Job: screen an image processor from a radio nearby, and pass its 0.9 W upward.

Datum is the board's top face, z = 0, with the processor's centre at x = y = 0 (mm). The processor is 10 x 10 x 1. A soft heat-conducting pad, 1 thick, lies on it and has to be squeezed to about 0.85 by your part. On top, a second pad of 7 x 9 x 1 must be squeezed to 0.8 against a metal face at z = 2.85. Data tracks enter on the board's surface at the middle of an x side, over 4 mm. The nearest connector begins at x = 8, and the board ends at about x = -9.

The part is joined to the board's ground in the normal soldering run. 60,000 are needed each year.

The two pads fix the heights. The top must lie at 2.85 - 0.8 = 2.05 mm, and 0.2 mm sheet then puts the underside at 1.85, which squeezes the lower pad to 0.85.

The can is two pieces: a frame, which is soldered in the run, and a lid, which clips on afterwards with the lower pad under it. This part is the lid, and it joins the board's ground through the frame. The frame is asked of the board's designer, to be soldered on with the processor. A can in one piece wouldn't seat. The pad would already have to be under it, and squeezing that by 0.15 takes some 3 N (about 30 kPa on 100 mm²), while such a can weighs 0.4 g, or 0.004 N. It would stand about 0.15 too high, off its solder, and pressing it down would crush the processor's molten joints.

Nickel silver takes solder without plating, and at this quantity progressive dies make both parts from strip. The frame is of 0.2 sheet, 13.4 mm square and 1.85 high, with four folded skirts, bent to 0.2 mm inside radius. Inside it is 13.0 wide, which leaves 1.5 round the processor.

Each skirt is 11 long, which leaves the corners open: they need no drawing and don't crumple. Gaps of 4.6 in the two x skirts of each part let the data tracks in, and the strip holds the part there until it is cut free. Two 1.6 holes on a diagonal locate the lid's strip in the die. They lie over the processor, where the lower pad closes them. The frame's strip is located by holes beside the frame, which vents through its open top during soldering.

The frame's rim is turned in from its skirts. At 1 wide it leaves an opening of 11.4 for the pad. It runs on round the corners and behind the gaps, 0.6 wide there, and so holds the skirts together. The pad's designer is asked to cut the pad to the processor's 10 x 10: squeezed, it spreads to about 10.9 and still clears the rim.

The lid is of 0.2 sheet too, and rests on the rim with its top at 2.05. It is 13.8 wide over its skirts, which fit the frame without play and so ground the lid. Four dimples in its y skirts, 0.1 deep, snap into 0.5 holes in the frame's, which lie at x = -3.5 and 3.5, 0.95 above the board. Springing such a skirt out by 0.1 takes some 10 N, so the pad's 3 N, half on each side, lifts the lid by less than 0.02. The lid's skirts end 0.5 above the board, clear of the solder, and the connector is 1.1 away.

The part in FreeCAD (millimetres):

```python
"""Shield can's lid. It has four folded skirts and open corners, and clips onto a frame that is soldered to the board."""

import math
import FreeCAD as App
import Part
from FreeCAD import Vector

CAN_W, CAN_H, CAN_T, CAN_BEND, CAN_SKIRT = 13.8, 2.05, 0.2, 0.2, 11
CAN_VENTS, CAN_VENT_D = ((-4.2, -4.2), (4.2, 4.2)), 1.6
CAN_GAP = 4.6  # in two skirts, where the strip carries the lid and the data tracks enter
CAN_FOOT = 0.5  # the skirts end so high above the board
CLIPS, CLIP_D, CLIP_DEPTH = ((-3.5, 0.95), (3.5, 0.95)), 0.5, 0.1  # dimples that snap into the frame's holes, as (x, z) in both y skirts


def block(w, top, radius):
    """Block from the skirts' ends up to top, w wide in x, with its two long top edges rounded."""
    box = Part.makeBox(w, CAN_SKIRT, top - CAN_FOOT, Vector(-w / 2, -CAN_SKIRT / 2, CAN_FOOT))
    edges = [e for e in box.Edges
             if abs(e.CenterOfMass.z - top) < 1e-4 and abs(abs(e.CenterOfMass.x) - w / 2) < 1e-4]
    return box.makeFillet(radius, edges)


inside = CAN_W - 2 * CAN_T  # the frame's width
channel = block(CAN_W, CAN_H, CAN_BEND + CAN_T).cut(block(inside, CAN_H - CAN_T, CAN_BEND))
can = channel.fuse(channel.rotated(Vector(0, 0, 0), Vector(0, 0, 1), 90)).removeSplitter()

gap_w = 2 * (CAN_T + CAN_BEND)
for side in (1, -1):
    can = can.cut(Part.makeBox(gap_w, CAN_GAP, CAN_H + 1, Vector(side * CAN_W / 2 - gap_w / 2, -CAN_GAP / 2, 0)))

tip = CLIP_D / 2 - CLIP_DEPTH * math.tan(math.radians(45))
for side in (1, -1):  # dimples, each with its dent outside
    inward = Vector(0, side, 0)
    dimples = [Part.makeCone(CLIP_D / 2, tip, CLIP_DEPTH, Vector(x, -side * inside / 2, z), inward) for x, z in CLIPS]
    dents = [Part.makeCone(CLIP_D / 2, tip, CLIP_DEPTH, Vector(x, -side * CAN_W / 2, z), inward) for x, z in CLIPS]
    can = can.fuse(dimples).cut(dents)

# these pilot the strip in the die; the pad on the processor closes them
can = can.cut([Part.makeCylinder(CAN_VENT_D / 2, 5, Vector(x, y, 0)) for x, y in CAN_VENTS])

result = can.removeSplitter()
Part.show(result)
```
